- Spacer between the two side plates of an aircraft pylon; it keeps them parallel between the main fittings.
- The plates' inner faces are 80 mm apart.
- Datum: the pylon's top face. Each plate has two clearance holes for M5 screws on the rib's centre line, 65 and 135 mm down.
- Room: from 25 mm down, under a rail, to 162 mm down, above the pod's skin.
- A plate may carry 52 kN, factor included. Allow 2 % of that, about 1 kN, to hold it against buckling.
- Inside a closed but unsealed pylon, -30 to +40 C.
- Eight a year, two in each pylon.

This is a strut with threads in its ends, so flat bar is enough. An 80 x 15 mm bar of 6061-T6 already has the width between the plates; it is sawn to 130 mm and drilled.

Set directly under the rail, it ends 155 mm below the pylon's top and clears the skin limit by 7 mm. Two M5 threads in each side, 70 mm apart, stop it from turning. They are 15 mm deep, three diameters, which suits aluminium.

The 1 kN holding force shared by two screws is 500 N / 14.2 mm2 = 35 MPa in each. The 15 mm thickness leaves 5 mm of metal on either side of a thread.

CAD program (FreeCAD, mm):

```python
"""Pylon rib. x runs across the pylon; z runs up from the rib's lower end, which lies 155 mm below the pylon's top face."""

import FreeCAD as App
import Part
from FreeCAD import Vector

PYLON_CORE = 80
SPAR = 15
RIB_LENGTH = 130
PITCH = {3: 0.5, 4: 0.7, 5: 0.8, 6: 1, 8: 1.25, 10: 1.5, 12: 1.75, 16: 2, 20: 2.5}
X = Vector(1, 0, 0)
SIDES = (1, -1)


def tapped(at, along, size, depth):
    """A tapped hole; depth is that of the thread, and the drill goes three pitches further."""
    pitch = PITCH[size]
    core = round(size - pitch, 1)
    tool = cutter(core, round(depth + 3 * pitch + 0.3 * core, 1), size, depth)
    tool.Placement = seat(at, along)
    return tool


def seat(at, along):
    """The place of a fastener at the mouth of a hole."""
    return App.Placement(at, App.Rotation(Vector(0, 0, 1), along * -1))


def cutter(d, depth, tap, tap_depth):
    tip = 0.3 * d
    thread = Part.makeCylinder(tap / 2, tap_depth + 0.5, Vector(0, 0, -tap_depth))
    core = Part.makeCylinder(d / 2, depth - tip, Vector(0, 0, tip - depth))
    point = Part.makeCone(0, d / 2, tip, Vector(0, 0, -depth))
    return thread.multiFuse([core, point]).removeSplitter()


def side_taps(spots):
    """The holes for the side plates' screws in a piece that lies between them, at its (y, z)."""
    return [tapped(Vector(side * PYLON_CORE / 2, y, z), X * -side, 5, 15) for y, z in spots for side in SIDES]


RIB_SCREWS = [(0, z) for z in (20, 90)]
PYLON_RIB_BORES = side_taps(RIB_SCREWS)
width = PYLON_CORE
height = SPAR
length = RIB_LENGTH

part = Part.makeBox(width, height, length, Vector(-width / 2, -height / 2, 0))
for bore in PYLON_RIB_BORES:
    part = part.cut(bore)

result = part
Part.show(result)
```
